Needed: the piece that joins a robot's torso to the inner ring of its waist bearing, six a year.

Datum: waist axis; z = 0 is the underside of the torso's 2 mm floor.
- Floor: six countersunk holes for M2.5 screws on a 28 mm circle, the first at 0°.
- Inner ring: 20 mm bore, top face at z = −4.2. Touch it only inside 23.5 mm diameter. It must be clamped down against a hub.
- Hub inside the ring: top at z = −5.7, four M3 threads on a 14 mm circle, the first at 67.5°.
- The fixed lip round the bearing has its top at z = −3.4 and a 27.5 mm opening. Two fixed screw heads, 5 mm across, stand 19.8 mm from the axis and reach z = −1.3.
- Tilting moment up to 16 N m, both ways. Turns ±45°.

Everything here is round about one axis, so it is turned from 6061-T6 bar, then drilled and tapped in a jig.

A 19.98 mm pilot enters the ring, and a 23.5 mm shoulder presses on its face. The pilot ends at z = −5.5, 0.2 mm short of the hub, so the four countersunk M3 screws clamp the ring and not the hub. The pilot is masked during anodising to keep its fit.

Above the shoulder the part widens to a 34 mm rim, as wide as the fixed screw heads allow with about 0.3 mm to spare. The rim is 3 mm thick and runs 0.4 mm above the fixed lip. It spreads the tilt into the thin floor through six M2.5 threads. The most loaded screw sees 2 × 16 / (6 × 0.014) = 380 N, on about six turns of thread. A 5 mm bore runs through the middle.

CAD program (OpenSCAD, mm):

```openscad
// Waist flange. Clamps the inner ring against the hub. Its tapped rim spreads the torso's tilting moment into the floor of the battery box; z = 0 is its top

$fn = 96;
eps = 0.01;

CLEAR = 3.2;
SUNK_HOLE = 6.8;
FLANGE = 14.8;
FORK = 20.5;
HORN_PHASE = 22.5;
RUN_GAP = 0.3;
SLIDE = 0.01;
PELVIS_T = 3;
WAIST_BEARING = [20, 31, 5];  // crossed rollers
WAIST_RINGS = [23.5, 27.5];
BASE_T = 4;
WAIST_H = 10.5;
WAIST_HUB_H = 4.5;
WAIST_BORE = 5;
CLAMP_CIRCLE = 14;
HUB_RIM = 34;
HUB_RIM_T = 3;
HUB_CIRCLE = 28;
HUB_SCREW = 2.5;

WAIST_RING_Z = FLANGE + PELVIS_T + BASE_T;

r = (WAIST_BEARING[0] - 2 * SLIDE) / 2;
step = WAIST_RINGS[0] / 2;
rim = HUB_RIM / 2;
ring = WAIST_RING_Z + WAIST_BEARING[2] - FORK - WAIST_H;
end = RUN_GAP + WAIST_HUB_H + 0.2 - WAIST_H;

module round_about(d, count, phase = 0) {
    for (k = [0 : count - 1])
        rotate(phase + 360 * k / count)
            translate([d / 2, 0, 0])
                children();
}

module hole(d) {
    translate([0, 0, end - 1])
        cylinder(h = 2 - end, d = d);
}

module sunk_hole() {
    sink = (SUNK_HOLE - CLEAR) / 2;  // 90 degree countersink
    hole(CLEAR);
    translate([0, 0, -sink])
        cylinder(h = sink + eps, r1 = CLEAR / 2, r2 = SUNK_HOLE / 2 + eps);
}

difference() {
    rotate_extrude()
        polygon([
            [WAIST_BORE / 2, end], [r - 0.3, end], [r, end + 0.3], [r, ring], [step, ring], [step, -HUB_RIM_T],
            [rim - 0.5, -HUB_RIM_T], [rim, 0.5 - HUB_RIM_T], [rim, 0], [WAIST_BORE / 2, 0]
        ]);
    round_about(CLAMP_CIRCLE, 4, HORN_PHASE + 45)
        sunk_hole();
    round_about(HUB_CIRCLE, 6)
        hole(HUB_SCREW);
}
```
